Needed: the removable top of a 250 µL stirred vessel that runs full and lets its bubbles out upward. Heights are from the vessel's glass floor.

- Body below: soft silicone, bore 8 mm, top face at 10.3 mm, with a sponge ring on it that is 1.0 mm thick when closed and has a 9 mm bore.
- The chamber's ceiling starts at 4.3 mm. The chamber below it holds 216 µL; the total should be near 245.
- Seal at 0.5 bar; open by hand for cleaning.
- Outlet: a 1.6 mm tube from above, sealed without a fitting.
- A guide for that tube stands on top, with a round stem 5.9 mm thick (6.5 mm at its barb) reaching 4 mm in.
- A 2 mm elastic strap crosses the top, bends down on four sides and presses with about 7 N. Its underside lies at about 19.3 mm with this part's top pressed in by 0.5 mm.
- 20 a year, without hard tooling.

I make the cap a stopper. Its plug is 9 mm across for the 8 mm bore, 7 mm long, and bevelled at the end so it enters. At 0.5 bar the liquid lifts it with 0.05 × π/4 × 8² = 2.5 N, little more than a third of the strap's 7 N.

The plug's underside is hollowed to a cone, 7 mm wide and 2 mm high, that ends in the 0.8 mm outlet throat. Bubbles find no flat ceiling except a narrow rim, and the cone adds the missing 29 µL.

Above the throat a 1.3 mm port, 5 mm deep, grips the tube, and the step stops it. The socket on top is 5.5 mm wide and 4 mm deep, tight on the stem. The head is 15 mm across and 8.5 mm high, with a 4 mm edge radius so that the strap bends over it without a sharp line. Two-part silicone poured in a hand mould gives all this, with one stepped pin for the outlet.

The model, in OpenSCAD:

```openscad
// Dome cap, plug down. The model's zero is the head's underside, 11.3 mm over the glass floor's upper face.
//
// Heights named _Z count from the top of the plate under the vessel, 0.2 mm below that face.

$fn = 96;
eps = 0.01;

SEAT_DEPTH = 1;
PASTE_FILM = 0.2;
FLOOR_T = 1;
BODY_H = 10.3;
CHAMBER_D = 8;
CHAMBER_H = 4.3;
ROOF_D = 7;  // a cone that leads bubbles to the outlet
ROOF_H = 2;
PORT_D = 1.3;  // grips 1/16 in capillary, which stops on the step to the throat
PORT_DEPTH = 5;
PORT_THROAT = 0.8;
MOUTH_D = 2.2;  // the port's lead-in
MOUTH_ANGLE = 70;
RING_T = 1.5;  // soft sponge, which the strap squeezes by a third
RING_SQUEEZE = 0.5;
CAP_D = 15;
CAP_H = 8.5;
CAP_ROUND = 4;
PLUG_GRIP = 1;  // on diameter: the cap's plug seals the chamber like a stopper
LEAD_IN = 0.3;
SOCKET_D = 5.5;
SOCKET_DEPTH = 4;
FLOOR_Z = PASTE_FILM - SEAT_DEPTH;
BODY_Z = FLOOR_Z + FLOOR_T;
RING_Z = BODY_Z + BODY_H;
CAP_Z = RING_Z + RING_T - RING_SQUEEZE;
PLUG_L = CAP_Z - BODY_Z - CHAMBER_H;

plug = (CHAMBER_D + PLUG_GRIP) / 2;

module section() {
    polygon(concat(
        [
            [PORT_THROAT / 2, ROOF_H - PLUG_L],
            [ROOF_D / 2, -PLUG_L],
            [CHAMBER_D / 2, -PLUG_L],
            [plug, PLUG_GRIP - PLUG_L],
            [plug, 0],
            [CAP_D / 2, 0]
        ],
        [for (a = [0 : 3.75 : 90])
            [CAP_D / 2 - CAP_ROUND + CAP_ROUND * cos(a), CAP_H - CAP_ROUND + CAP_ROUND * sin(a)]],
        [[PORT_THROAT / 2, CAP_H]]
    ));
}

// Goes down from z = 0, where its mouth is.
module countersunk_hole(d, mouth_d, depth, angle) {
    sink = (mouth_d - d) / 2 / tan(angle / 2);
    rotate_extrude()
        polygon([
            [0, -depth],
            [d / 2, -depth],
            [d / 2, -sink],
            [mouth_d / 2, 0],
            [mouth_d / 2, eps],
            [0, eps]
        ]);
}

module cap() {
    difference() {
        rotate_extrude() section();
        translate([0, 0, CAP_H])
            countersunk_hole(SOCKET_D, SOCKET_D + 2 * LEAD_IN, SOCKET_DEPTH, 90);
        translate([0, 0, CAP_H - SOCKET_DEPTH])
            countersunk_hole(PORT_D, MOUTH_D, PORT_DEPTH, MOUTH_ANGLE);
    }
}

cap();
```
